A knee hub slides onto a 30 mm hexagon at the end of its shaft, and this piece must draw it tight against the bearing behind it and keep it there, even if a sitter's whole 800 N leaned sideways. The shaft's end has an M6 thread on its axis and lies 0.5 mm inside the hub's end face, which is flat from the hexagon out to 36.9 mm diameter; a thigh link with a 38 mm bore is fitted over the finished joint afterwards, and the sitter's knee moves close beside it, so its face must be smooth. Two a year are needed, for a dry indoor room.

The piece has to press on the hub and not on the shaft. The 0.5 mm step sees to that, so a flat disc is enough. It is laser-cut from 6.35 mm S235 and countersunk on a drill press.

Its diameter is 37 mm: it covers the hub's whole flat face and still passes through the link's 38 mm bore with 0.5 mm all round. The face outside the hexagon and its chamfer is about 275 mm², so 800 N adds under 3 MPa to the clamping pressure.

One M6 countersunk screw holds it. The sink is about 3.5 mm deep and leaves 2.9 mm of plate under it, and the head lies flush, so the face beside the knee is smooth.

CAD program (FreeCAD, mm):

```python
"""Shaft washer."""

import FreeCAD as App
import Part
from FreeCAD import Vector

CLEAR = {3: 3.4, 4: 4.5, 5: 5.5, 6: 6.6, 8: 9.0}
SINK_M6 = 13.5  # takes an ISO 10642 head
END_WASHER_D = 37
END_WASHER_T = 6.35

washer = Part.makeCylinder(END_WASHER_D / 2, END_WASHER_T)
hole = Part.makeCylinder(CLEAR[6] / 2, END_WASHER_T + 2, Vector(0, 0, -1))
# 90 degree countersink: the cone is as deep as its radius
sink = Part.makeCone(
    SINK_M6 / 2, 0, SINK_M6 / 2, Vector(0, 0, END_WASHER_T), Vector(0, 0, -1)
)
washer = washer.cut(hole).cut(sink).removeSplitter()

result = washer
Part.show(result)
```
